Inside a robot's hull, a gearmotor swings two climbing arms through a chain. This part holds the motor to the side wall.

Datum: motor axis; x forward, y up, z from the motor's face to the wall at z = 50 mm.
- Motor: 40 mm pilot, four M5 threads on a 52 mm circle at 45°. Its shaft is 14 mm.
- Chain: centred at z = 24, 23.8 wide, 22.5 mm radius round the sprocket, leaving towards −x. Pull up to 2,960 N.
- Sprocket hub: ground to 25 mm, from z = 5 to 49.5.
- Wall: M6 positions at x = −3 and 32, y = ±23.2. Slots 6.6 wide allow 2.5 mm of forward slide for chain wear; they are open to the weather.
- Room: 44 mm ahead of the axis, 37 below.
- Motor screws must be reachable from the wall side.
- 20 a year.

If the motor alone carried the chain, its 14 mm shaft would see 2,960 × 24 / 269 mm³ = 264 MPa, reversing every turn. The mount is therefore a fork that also supports the sprocket's outer end. It is milled from 6061-T6 bar, with both bores cut in one set-up so that they line up.

The inner cheek is 5 mm thick and centres the motor in a 40 mm bore. The outer cheek is 10 mm, bored 28 for a bush round the 25 mm hub. A 16 mm web joins them ahead of the chain, which it clears by 2.5 mm. The fork opens rearward, where the chain leaves.

Four 10 mm holes in the outer cheek let the motor screws and a driver through. Each M6 thread has a recess 15 across and 1.15 deep for a 12 × 1.5 mm O-ring. The slot reaches at most 5.8 mm from the screw, just inside the ring. The ring can't seal the thread itself, and the two threads at x = −3 run right through the 10 mm cheek into the hull. The M6 screws therefore go in with liquid threadlocker, which fills the thread, and get fresh threadlocker each time the chain is tightened.

The part in FreeCAD (millimetres):

```python
"""Flipper motor mount."""

import math
import FreeCAD as App
import Part
from FreeCAD import Vector

SIDES = (-1, 1)
PLATE = 3
CLEAR = {2.2: 2.6, 2.5: 2.8, 2.9: 3.4, 3: 3.4, 4: 4.5, 5: 5.5, 6: 6.6, 12: 12.3, 16: 16.3}
GLANDS = {1.5: (2, 1.15), 2: (2.5, 1.55)}  # width and depth of a face groove, by the O-ring's cord
MOUNT_O_RING = (12, 1.5)
HULL_Y = 128
INNER_Y = HULL_Y - PLATE
FLIPPER_DRIVE = dict(boss=40, pcd=52)
FLIPPER_MOTOR_Y = 75
MOUNT_REAR, MOUNT_THROAT, MOUNT_FRONT, MOUNT_H = -32, 25, 41, 65  # a fork that bears the flipper motor's sprocket on both sides
MOUNT_T, MOUNT_CHEEK, MOUNT_ACCESS, MOUNT_PILOT = INNER_Y - FLIPPER_MOTOR_Y, 5, 10, FLIPPER_DRIVE["boss"]
MOUNT_SCREWS = [(x, s * 23.2) for x in (-3, 32) for s in SIDES]
MOUNT_THREAD = 14
MOUNT_BUSH = (25, 28, 10)  # bore, outside, length


def polar(radius, angle):
    return radius * math.cos(math.radians(angle)), radius * math.sin(math.radians(angle))


def ring_of(radius, count, start=0):
    return [polar(radius, start + k * 360 / count) for k in range(count)]


def drill(shape, z, points, diameter, depth):
    """Holes down into a shape from the level z."""
    return shape.cut([Part.makeCylinder(diameter / 2, depth, Vector(x, y, z - depth)) for x, y in points])


CENTRE = [(0, 0)]
FLIPPER_MOTOR_SCREWS = ring_of(FLIPPER_DRIVE["pcd"] / 2, 4, 45)
MOUNT_GLAND = (MOUNT_O_RING[0] + 2 * MOUNT_O_RING[1], GLANDS[MOUNT_O_RING[1]][1])  # an O-ring lies round each of the wall's slots

mount = Part.makeBox(MOUNT_FRONT - MOUNT_REAR, MOUNT_H, MOUNT_T, Vector(MOUNT_REAR, -MOUNT_H / 2, 0))
mount = mount.cut(Part.makeBox(MOUNT_THROAT - MOUNT_REAR, MOUNT_H, MOUNT_T - MOUNT_CHEEK - MOUNT_BUSH[2],
                               Vector(MOUNT_REAR, -MOUNT_H / 2, MOUNT_CHEEK)))
mount = drill(mount, MOUNT_CHEEK, CENTRE, MOUNT_PILOT, MOUNT_CHEEK)
mount = drill(mount, MOUNT_CHEEK, FLIPPER_MOTOR_SCREWS, CLEAR[5], MOUNT_CHEEK)
mount = drill(mount, MOUNT_T, CENTRE, *MOUNT_BUSH[1:])
mount = drill(mount, MOUNT_T, FLIPPER_MOTOR_SCREWS, MOUNT_ACCESS, MOUNT_BUSH[2])
mount = drill(mount, MOUNT_T, MOUNT_SCREWS, 6, MOUNT_THREAD)
mount = drill(mount, MOUNT_T, MOUNT_SCREWS, *MOUNT_GLAND)

result = mount
Part.show(result)
```
